An 8.8 kg battery stands in the hull of a rough-terrain robot, and must stay put through 3 g bumps. It is taken out for service from above.

Datum: the hull floor, under the battery's centre; x across, y lengthwise. The battery is 244 (x) by 220 (y), and its edges have 3 mm chamfers. A tray's walls hold it lengthwise. It stands on a soft pad that puts its top at 198 mm; pressed to 197 it sits firm. On top, two handles start 47 mm either side of the centre in y.

Four M6 studs, 16 long, are welded to the floor at x = ±143, y = ±14. Each has a weld collar 7.5 across and 1 high. A socket must come down on the nuts from straight above. The hull's walls are at x = ±173, and their rims leave x = ±157 open above. A gas spring stands on a post at the −x wall, from y = 33 on. With the lid open, its tether, a 4 mm cord, runs at x = 146 over the nuts, more than 300 mm up. The air can be damp. 150 a year.

The battery has to be pressed down by 1 mm and held at its sides, so I fold a wide strap over it: 2 mm DC01, laser-cut with four bends, zinc-plated against damp.

The top's underside is at 197 mm. When the feet touch the floor the pad is squeezed as wanted, and nobody has to judge a torque. The legs stand 1 mm clear of each side. At 56 mm wide the strap takes two studs a side and leaves 19 mm to each handle.

The feet reach out to x = ±152, beyond the battery and 5 mm inside the rims, so a socket goes straight down; at +x the tether is first pushed aside by hand. Their holes are 8.2 mm, to drop over the weld collars; a washer bridges each.

A 3 g bump lifts with 260 N, or 130 N a foot. From leg to washer is 12 mm: 1.6 N m over 56 × 2²/6 = 37 mm³ gives 42 MPa.

The part in CadQuery (millimetres):

```python
"""Battery strap."""

import cadquery as cq

SHEET, BEND_R = 2, 2
FLOOR_Z = 132
FLOOR_TOP = FLOOR_Z + SHEET
BATTERY = (244, 220, 192)
PAD_T = 3
BATTERY_Z = FLOOR_TOP + SHEET + PAD_T
BATTERY_TOP = BATTERY_Z + BATTERY[2]
STRAP_W, STRAP_STUD = 56, 143
STRAP_HOLES = [(x, y) for x in (-STRAP_STUD, STRAP_STUD) for y in (-14, 14)]  # clear of the gas spring, so a socket goes straight down to each nut

x, top = BATTERY[0] / 2 + 1, BATTERY_TOP - FLOOR_TOP
outer_r = BEND_R + SHEET

strap = (
    cq.Workplane("XZ")
    .moveTo(0, top)
    .lineTo(x - BEND_R, top)
    .tangentArcPoint((x, top - BEND_R), relative=False)
    .lineTo(x, outer_r)
    .tangentArcPoint((x + outer_r, 0), relative=False)
    .lineTo(STRAP_STUD + 9, 0)
    .lineTo(STRAP_STUD + 9, SHEET)
    .lineTo(x + outer_r, SHEET)
    .tangentArcPoint((x + SHEET, outer_r), relative=False)
    .lineTo(x + SHEET, top - BEND_R)
    .tangentArcPoint((x - BEND_R, top + SHEET), relative=False)
    .lineTo(0, top + SHEET)
    .mirrorY()
    .extrude(STRAP_W / 2, both=True)
)
holes = cq.Workplane("XY").pushPoints(STRAP_HOLES).circle(4.1).extrude(SHEET)

result = strap.cut(holes)
```
